A drone's legs are screwed up against a belly of 1.5 mm aluminium sheet. On a bad landing the screw heads would dent or tear it. Design what goes between heads and sheet, inside the body, one for the two legs of a side.

Measured from the centre of the screw pattern, x fore and aft, y outboard:

- four M5 screws with heads 9.5 across, at x ±60, y ±7.5;
- room: 16 inboard to a battery bracket, 16.5 outboard to the belly's bend, 120 fore and aft;
- load: when the 18.4 kg aircraft lands on one side, each leg takes 90 N upward at a foot 184 mm outboard. Count on no help from the other struts.

Mass matters. The place can be damp. We need 240 a year.

Each leg tips about the edge of the flat belly, 16.5 mm outboard, with 90 N x 167.5 mm = 15.1 N m. If the inboard screw, 24 mm from that edge, takes it alone, its pull is about 630 N, too local for a thin belly. A stiff strip under the heads spreads it and ties both legs of the side together.

I make it 160 x 30 x 3 mm. Round a head the shear is 630 / (3.14 x 9.5 x 3) = 7 MPa, so the thickness serves stiffness more than strength. 30 mm of width leaves 1 mm to the bracket and 1.5 to the bend, and the length puts 20 mm of plate beyond each pair of screws.

Nothing is bent, so I can use 6061-T6, which is stronger than the folding grades, and cut it flat on the laser with its holes.

The middle does little, so a window of 84 x 16 takes out mass and leaves a 7 mm strip on each side. The plate's corners are rounded to 6 mm, the window's to 7 mm.

CAD program (CadQuery, mm):

```python
"""Leg plate. Backs the floor over both leg sockets of a side."""

import cadquery as cq

SIDES = (-1, 1)
CLEAR = {3: 3.4, 4: 4.5, 5: 5.5, 6: 6.6}
LEG_X = 60
LEG_SCREWS = (-33, -18)
LEG_PLATE, LEG_PLATE_WINDOW, LEG_PLATE_Y = (160, 30, 3), (84, 16, 7), sum(LEG_SCREWS) / 2


def panel(width, height, radius, thickness):
    """A plate with rounded corners, standing on the XY plane."""
    return (
        cq.Workplane("XY")
        .rect(width, height)
        .extrude(thickness)
        .edges("|Z")
        .fillet(radius)
    )


plate = (
    panel(*LEG_PLATE[:2], 6, LEG_PLATE[2])
    .cut(panel(*LEG_PLATE_WINDOW, LEG_PLATE[2]))
    .faces(">Z")
    .workplane(origin=(0, 0, 0))
    .pushPoints([(s * LEG_X, y - LEG_PLATE_Y) for s in SIDES for y in LEG_SCREWS])
    .hole(CLEAR[5])
)

result = plate
```
